Air enters each bellows chain of a rehabilitation glove here. Measured along an axis 11 mm above the cloth, a bellows neck comes in from the front: 10.5 mm across, 6 mm long, with a barbed bead 0.5 mm high at 3 mm from its folds. A soft hose of 6 mm outside and 4 mm bore comes in from the rear on the same axis, and is pushed in by hand after the part is fixed to the cloth. The air runs from -95 to +135 kPa; it pushes the hose out with about 4 N, and vacuum pulls the neck with about 12 N. The part may cover 30 mm of cloth along the axis. Wearers sweat, and helpers wipe it with alcohol. Yearly quantity: 50,000.

Two different ends meet in 15 mm. At the front a 10 mm socket grips the neck 0.5 mm tight, and an 11 mm groove catches its bead.

At the rear the hose goes 7 mm deep into a 5.5 mm seat, again 0.5 mm tight, until it meets a stop 0.8 mm thick with a 4 mm hole, the hose's own bore. The grip only has to beat 4 N, so no clip is needed.

A solid rear end would have walls over 5 mm thick, which cool slowly and sink. So the front bore runs on round the hose seat as a ring-shaped chamber. It leaves a sleeve a little over 1 mm thick, carried by a 2 mm end wall.

With a coring hole at each side only, the foot would still be 6 mm thick under the bore, and would sink there. So a third 2 mm hole, drafted like the others, runs midway between them and 8.2 mm below the axis; that leaves at least 1.5 mm of wall all round the hole.

The part is injection moulded in TPE, which slips off the groove's core. One pin forms the chamber, and another the hose seat; they meet at the stop. The mould parts at the flared rim. A 1 mm flange at each end is sewn to the cloth.

CAD program (CadQuery, mm):

```python
"""Inlet collar."""

import math
import cadquery as cq

NECK_D = 10.5
NECK_L = 6
BEAD_AT, BEAD_H = 3, 0.5  # every open end has a barbed bead, which snaps into a groove of its socket
NECK_GRIP = 0.5
HOSE_GRIP = 0.5
AXIS_H = 11  # from the cloth to the axis
COLLAR_L = 15
COLLAR_D = 16.4
FOOT_W = 14
COLLAR_EDGE = 0.8
FLANGE_W, FLANGE_L, FLANGE_T, FLANGE_R, SOLE_DRAFT = 9, 4.5, 1, 3, 0.1
LEAD_IN = 0.5
SOCKET_D = NECK_D - NECK_GRIP
SOCKET_L = NECK_L + 0.3
CORING_D, CORING_AT = 2, ((-4.2, -7.4), (0, -8.2), (4.2, -7.4))  # three holes keep the wall of the foot even
INLET_RIM, INLET_RIM_L, INLET_FLARE_L = 0.7, 1, 4
INLET_SEAT, INLET_SEAT_D, INLET_END, INLET_STOP = 7, 8, 2, 0.8  # the sleeve into which the hose is pushed, against a stop
DRAFT, PIN_DRAFT = 1.5, 0.6
GLOVE_HOSE_D = 6
GLOVE_HOSE_BORE = 4
PLAY = 0.2


def arch(x, d, less=0.0):
    """A holder's section at x: round on top, its sides running down to the foot. less: what the draft takes all round."""
    r, foot, low = d / 2 - less, FOOT_W / 2 - less, -AXIS_H + min(less, SOLE_DRAFT)
    way = math.atan2(-low, -foot) - math.asin(r / math.hypot(foot, low))
    side, height = r * math.sin(way), -r * math.cos(way)  # where the side meets the round
    return (
        cq.Workplane("YZ", origin=(x, 0, 0))
        .moveTo(foot, low)
        .lineTo(side, height)
        .threePointArc((0, r), (-side, height))
        .lineTo(-foot, low)
        .close()
        .val()
    )


def drawn(run):
    """What the draft takes over that length."""
    return run * math.tan(math.radians(DRAFT))


def bore(corners):
    points = [(corners[0][0], 0), *corners, (corners[-1][0], 0)]
    return cq.Workplane("XY").polyline(points).close().revolve(360, (0, 0, 0), (1, 0, 0))


def socket(mouth, way):
    """Corners of a socket, from its mouth inward: lead-in, lip, the groove for the bead, and its taper."""
    corners = [(0, LEAD_IN), (LEAD_IN, 0), (BEAD_AT - PLAY, 0), (BEAD_AT, BEAD_H), (BEAD_AT + 2 * BEAD_H - PLAY, BEAD_H), (SOCKET_L, 0)]
    return [(mouth + way * run, SOCKET_D / 2 + rise) for run, rise in corners]


def flange(face, way):
    """The sewing flange at a collar's face, drafted to its end, with round corners."""
    section = cq.Sketch().rect(FLANGE_W, FLANGE_T).vertices().fillet(FLANGE_T / 3)
    start = cq.Plane(
        origin=(face - way, 0, SOLE_DRAFT + FLANGE_T / 2 - AXIS_H),
        xDir=(0, 1, 0),
        normal=(way, 0, 0),
    )
    outline = (
        cq.Workplane("XY", origin=(face, 0, -AXIS_H))
        .rect(2 * FLANGE_L, FLANGE_W + PLAY)
        .extrude(AXIS_H)
        .edges("|Z")
        .fillet(FLANGE_R)
    )
    return cq.Workplane(start).placeSketch(section).extrude(FLANGE_L + 2, taper=PIN_DRAFT).intersect(outline)


def coring(*stations, parting):
    """The three holes in the foot, drafted away from the parting."""
    ends = [(x, CORING_D / 2 + drawn(abs(x - parting)) / 2) for x in sorted({*stations, parting})]
    return [bore(ends).translate((0, y, z)) for y, z in CORING_AT]


half, hose, seat = COLLAR_L / 2, (GLOVE_HOSE_D - HOSE_GRIP) / 2, COLLAR_L / 2 - INLET_SEAT
sections = [
    arch(-half, COLLAR_D, drawn(half) / 2),
    arch(half - INLET_FLARE_L, COLLAR_D),
    arch(half - INLET_RIM_L, COLLAR_D + 2 * INLET_RIM, -0.01),
    arch(half, COLLAR_D + INLET_RIM, 0.2),
]
collar = cq.Workplane(obj=cq.Solid.makeLoft(sections, True))
# The edges of the end face, but for the one on the cloth.
collar = collar.faces("<X").edges("not <Z").chamfer(COLLAR_EDGE)
collar = collar.union(flange(-half, -1)).union(flange(half, 1))

sleeve_wall = [(half - INLET_END, SOCKET_D / 2), (half - INLET_END, INLET_SEAT_D / 2), (seat - INLET_STOP, INLET_SEAT_D / 2 - drawn(INLET_SEAT - INLET_END))]
hose_seat = [(seat - INLET_STOP, GLOVE_HOSE_BORE / 2), (seat, GLOVE_HOSE_BORE / 2), (seat, hose), (half - LEAD_IN, hose), (half, hose + LEAD_IN)]
collar = collar.cut(bore(socket(-half, 1) + sleeve_wall + hose_seat))
for hole in coring(-half, half, parting=half - INLET_RIM_L):
    collar = collar.cut(hole)

result = collar
```
